- One of two upright rods that guide the lift of a dust sampling cup.
- Datum: top face of the bridge that holds the rods; distances run down.
- Bridge: a 5.00 mm hole from 0 to 7 mm, then a 9 mm hole to 12 mm.
- A bronze bush, 5.00 mm bore and 18 mm long, slides on the rod. Its top is at 8.5 mm when raised and at 23.5 mm when lowered.
- The raised cup's roof passes under the rod at 42 mm.
- The cup hangs 22 mm to one side of the rods' plane. If it jams, the lift motor can push with 60 N, shared by both rods.
- Dry running in fine dust.
- 300 a year.

The rod is held only at its top and is loaded from the side. At a jam its bending moment is 60 x 22 / 2 = 660 N·mm. On a diameter of 4.95 mm that gives 660 / 11.9 = 55 MPa, which 303 stainless carries easily, and it needs no oil against rust.

I turn the rod and then grind it, because the bush needs a smooth, round track. The running part is 4.95 mm, which leaves 0.05 mm of play in the bush. The top 7 mm are 5.02 mm and press into the bridge, so no screw or clip is needed near the moving bush.

The total length is 40 mm. At the lowest place 16.5 of the bush's 18 mm are still on the rod. A longer rod would guide all of it, but the raised cup's roof lies only 2 mm below its end.

A 0.5 mm chamfer at the lower end leads the bush on, and one of 0.3 mm at the top breaks the edge.

CAD program (FreeCAD, mm):

```python
"""Guide rod. z runs up from its lower end, and the bridge's top face is at z = 40. ROD_Z and TOWER_Z are the heights of the rod's two ends in the robot."""

import FreeCAD as App
import Part
from FreeCAD import Vector

LEAD = 0.3  # chamfer that breaks the top edge
SLIP = 0.02  # interference of the press fit, added to the rod's diameter
RUN = 0.05  # play of a running fit, off the shaft
ROD_D = 5
ROD_Z = 27
ROD_SEAT = 7
TOWER_Z = 67

ROD_R, PRESS_R, ROD_RUN, ROD_L = (ROD_D - RUN) / 2, (ROD_D + SLIP) / 2, TOWER_Z - ROD_SEAT - ROD_Z, TOWER_Z - ROD_Z

shaft = Part.makeCylinder(ROD_R, ROD_RUN)
shaft = shaft.makeChamfer(0.5, [e for e in shaft.Edges if e.CenterOfMass.z < 0.01])

seat = Part.makeCylinder(PRESS_R, ROD_SEAT, Vector(0, 0, ROD_RUN))
seat = seat.makeChamfer(LEAD, [e for e in seat.Edges if e.CenterOfMass.z > ROD_L - 0.01])

rod = shaft.fuse(seat).removeSplitter()

result = rod
Part.show(result)
```
